A panning camera mount finds its zero when a magnetic switch on the turning part passes a 3 × 1 mm disc magnet on the fixed spindle. This part carries the magnet, 7.4 mm from the spindle's axis, and must keep its angle even when the clutch below it slips. The spindle is 8 mm across there, with a flat 3.2 mm from its axis. Seen from above, the magnet's place is a quarter turn clockwise from that flat. From below, the inner edge of a disc spring with an 8.2 mm hole pushes with 380 N; from above, a nut 10 mm across its flats holds against it. Turning parts pass at 10.1 mm from the axis. Under the magnet the spring reaches out to 8 mm from the axis, where it lies only 0.15 mm below the plate; just beyond it, 0.39 mm below the plate, lies the face of a wheel that turns on the spindle when the clutch slips.

The magnet's angle has to follow the spindle and nothing else, so the plate is keyed to the spindle's flat. Its hole is 8.2 mm across with a flat 3.3 mm from the axis, which leaves 0.1 mm of play on each.

A flat profile with no bends suits laser cutting, here from 0.61 mm stainless steel 304. So thin a plate can carry 380 N because the spring presses at the hole's edge, right under the nut. A 12 mm disc covers the nut's flats.

One finger, 4.6 mm wide, reaches out to the magnet. Its 3.1 mm hole takes the magnet with glue and leaves 0.75 mm of steel on each side. The magnet is 0.39 mm thicker than the plate, so it is glued flush with the underside and stands out on top; the other way it would press on the spring and could rub on the wheel. The rounded tip ends 9.7 mm from the axis, 0.4 mm inside the nearest turning part.

The model, in build123d:

```python
"""Index plate. Keyed to the spindle, so that its magnet keeps its angle to the spindle when the clutch slips. Its underside is on z = 0."""

from build123d import *

CLUTCH_PLAY = 0.2
PAN_NUT_D = 8
PAN_CLUTCH_D = 16
PAN_PLATE_T = 1.21
INDEX_D, INDEX_T, FINGER_W = 12, 0.61, 4.6
PAN_FLAT = 3.2
MAGNET_HOLE = 3.1
MAGNET_R = 7.4
MIN = Align.CENTER, Align.CENTER, Align.MIN
PAN_PLATE = PAN_CLUTCH_D, PAN_NUT_D + CLUTCH_PLAY, PAN_FLAT + CLUTCH_PLAY / 2, (0,), PAN_PLATE_T


def clutch_plate(outside, hole, flat, angles, thick):
    """A disc whose hole is keyed to its shaft by flats at those angles."""
    with BuildPart() as plate:
        with BuildSketch():
            Circle(outside / 2)
            with BuildSketch(mode=Mode.SUBTRACT):
                Circle(hole / 2)
                with Locations(*[Rot(0, 0, angle) * Pos(flat + 1, 0) for angle in angles]):
                    Rectangle(2, hole, mode=Mode.SUBTRACT)
        extrude(amount=thick)
    return plate.part


with BuildPart() as plate:
    add(clutch_plate(INDEX_D, *PAN_PLATE[1:4], INDEX_T))
    with BuildSketch():
        SlotCenterToCenter(2 * MAGNET_R, FINGER_W, rotation=90)
        split(bisect_by=Plane.XZ.offset(INDEX_D / 2 - 1))
    extrude(amount=INDEX_T)
    with Locations((0, -MAGNET_R)):
        Cylinder(MAGNET_HOLE / 2, INDEX_T, align=MIN, mode=Mode.SUBTRACT)

result = plate.part
```
